Belts that are not in use hang on a hook below a treatment table. The link is the hook's backbone: it joins a round boss under the table to two cheek plates lower down. Dimensions are x, z in the plane of the link, from the point where the boss's axis meets the table's underside.

- The boss offers a flat seat, 25 mm wide down to z −32, with two M5 threads at 0, −14 and 0, −28.
- The cheeks, 3 mm thick, lie one on each face of the link. Two M6 bolts go through all three at 47, −165 and 59, −112. Each cheek also has a 5.5 mm eye at 50, −140.
- A single M6 stud stands at 30, −33.
- Allow for a careless tug of 100 N sideways at the lower bolt.
- The hook is within reach of hands and clothes, so no sharp corners.
- It is painted grey and wiped with disinfectant. We need 60 a year.

All the fixing points lie in one plane, so a flat plate does the job. Laser cutting gives outline, window and holes in one pass, whatever the curve, and needs no tool.

The tug decides the thickness. The boss supports the plate down to about z −32, so 100 N at the lower bolt acts on a lever of 133 mm and makes 13 Nm. The finger and the spur carry hardly any of it, so only the tab counts, which is about 36 mm wide there. At 5 mm thickness that gives 36 × 5² / 6 = 150 mm³ and 89 MPa. A tug away from the boss bends the plate at the lower screw instead: 100 N on 137 mm makes 13.7 Nm, and 34.5 − 5.5 = 29 mm of width gives 121 mm³ and 113 MPa. That is about half the yield of S235, so S235 will do.

The top is a tab, 28 mm wide, with two 5.5 mm holes for the boss's screws. A short finger beside it carries the stud. From there the plate sweeps down and toward +x to the two bolts, with 6.6 mm holes for M6. A link that was solid at 50, −140 would close the cheeks' eye, so it has a hole there too. At 6.6 mm, like the bolts' holes, it leaves 0.55 mm all round the eye.

The outer corners are rounded, by 4 mm or more at the exposed ones. But the laser leaves the edges along both faces square, and these can cut a hand. So they are rounded to 0.5 mm before painting, all round the outline and the window. The holes need none, as screws or cheeks cover them. The lower half has a window, and a spur above it points toward −x.

The part in CadQuery (millimetres):

```python
"""Hook link, drawn flat: y here is the brief's z, and the thickness runs along z."""

import cadquery as cq

CLEAR = {3: 3.4, 4: 4.5, 5: 5.5, 6: 6.6, 8: 9, 10: 11, 14: 15.5}  # clearance holes
HOOK_T = 5
HOOK_SCREW_Z = (-14, -28)
HOOK_BOLTS = ((47, -165), (59, -112))
HOOK_STUD = (30, -33)
HOOK_EYE = (50, -140)


def outline(*corners):
    """A sketch through corners (x, y); a third number rounds that corner."""
    points = [corner[:2] for corner in corners]
    sketch = cq.Sketch().polygon([*points, points[0]])
    for x, y, *radius in corners:
        if radius:
            sketch = (
                sketch.reset()
                .vertices(cq.selectors.NearestToPointSelector((x, y, 0)))
                .fillet(radius[0])
            )
    return sketch.reset()


def make_hook_link():
    body = outline((-14, -5, 4), (-22, -40, 8), (-47, -50, 4), (-27, -70, 20), (-19, -108, 60), (4, -147, 80), (36, -181, 10), (70, -165, 15), (68, -104, 10), (49, -88, 30), (24, -69, 20), (18, -48, 3), (45, -47, 13), (45, -19, 13), (14, -19, 3), (14, -5, 4))
    window = outline((-8, -80, 2), (7, -115, 20), (31, -137, 2), (43, -108, 2), (25, -100, 20), (3, -80, 4))
    return (
        cq.Workplane("XY")
        .placeSketch(body)
        .extrude(HOOK_T)
        .cut(cq.Workplane("XY").placeSketch(window).extrude(HOOK_T))
        .faces("|Z")
        .edges()
        .fillet(0.5)  # hands reach the outline and the window
        .faces(">Z")
        .workplane(origin=(0, 0, 0))
        .pushPoints([(0, z) for z in HOOK_SCREW_Z])
        .hole(CLEAR[5])
        .faces(">Z")
        .workplane(origin=(0, 0, 0))
        .pushPoints([*HOOK_BOLTS, HOOK_STUD, HOOK_EYE])
        .hole(CLEAR[6])  # the cheeks' eye is 5.5, and stays open
    )


result = make_hook_link()
```
